At the rear of a robot joint's gearbox, one part has two jobs: clamp the motor's rotor stack on its hollow shaft, and hold the seal that keeps gear grease away from the motor.

All distances run rearward from the stack's rear face.

- Shaft: M18 × 0.75 thread from 0.8 to 3.4 mm, where the shaft ends.
- Seal: bought ring, 14 × 20 × 3 mm, rubber outside. It runs on a tube of 14.05 mm that passes through the shaft at a different speed.
- A sensor disc, 29 mm across, turns with the tube and begins at 6.9 mm.
- A collar on the rotor surrounds this space, 38 mm inside.
- Tightened from the rear, before the seal is fitted. Rotor speed 2,400 rpm, both directions.
- 5,000 a year.

With 6.9 mm up to the sensor disc, there is no length for a nut and a separate seal carrier. The nut is therefore extended into a seal seat.

The first 3.5 mm is threaded and just covers the shaft's end. Behind it a 20 mm bore, 3 mm deep, takes the seal; its floor is the stop. The total of 6.5 mm leaves 0.4 mm before the disc.

The outside is 27 mm, well inside the collar. That gives a 3.5 mm wall round the seal, enough for four 1.5 mm spanner holes on a 23.5 mm circle with 1 mm of metal on each side. They end level with the seat's floor, 3 mm deep, so none opens a path for grease.

I turn it from C45, thread and seat about one axis, and blacken it. Threadlocker holds it, as the rotor turns both ways.

The model, in FreeCAD:

```python
"""Rotor nut."""

import math

import FreeCAD as App
import Part
from FreeCAD import Vector

EDGE = 0.3  # broken edge
LEAD = 0.5  # lead-in chamfer
SEAL_W = 3
NUT_HOLES = 4
NUT_HOLE_D = 1.5
ROTOR_THREAD_D, ROTOR_NUT_OD, ROTOR_NUT_T = 18, 27, 3.5
ROTOR_NUT_L = ROTOR_NUT_T + SEAL_W
TUBE_SEAL_OD = 20


def polar(radius, angle):
    return radius * math.cos(math.radians(angle)), radius * math.sin(math.radians(angle))


def section(points):
    corners = [Vector(x, 0, z) for x, z in points]
    return Part.Face(Part.makePolygon(corners + corners[:1]))


def hole(x, y, top, d, depth):
    """Makes the cutter for a hole sunk from the given top."""
    return Part.makeCylinder(d / 2, depth, Vector(x, y, top - depth))


def spanner_holes(bore, outside):
    return [polar((bore + outside) / 4, k * 360 / NUT_HOLES) for k in range(NUT_HOLES)]


NUT_SEAL_BORE = [(TUBE_SEAL_OD / 2 + EDGE, ROTOR_NUT_L), (TUBE_SEAL_OD / 2, ROTOR_NUT_L - LEAD), (TUBE_SEAL_OD / 2, ROTOR_NUT_T)]
thread_d = ROTOR_THREAD_D
outside = ROTOR_NUT_OD
length = ROTOR_NUT_L
seal_seat = NUT_SEAL_BORE

bore, floor = seal_seat[-1]
profile = section([
    (thread_d / 2, 0),
    (outside / 2, 0),
    (outside / 2, length),
    *seal_seat,
    (thread_d / 2, floor),
])
nut = profile.revolve(Vector(0, 0, 0), Vector(0, 0, 1), 360)
nut = nut.cut([hole(x, y, length, NUT_HOLE_D, length - floor) for x, y in spanner_holes(2 * bore, outside)])

result = nut
Part.show(result)
```
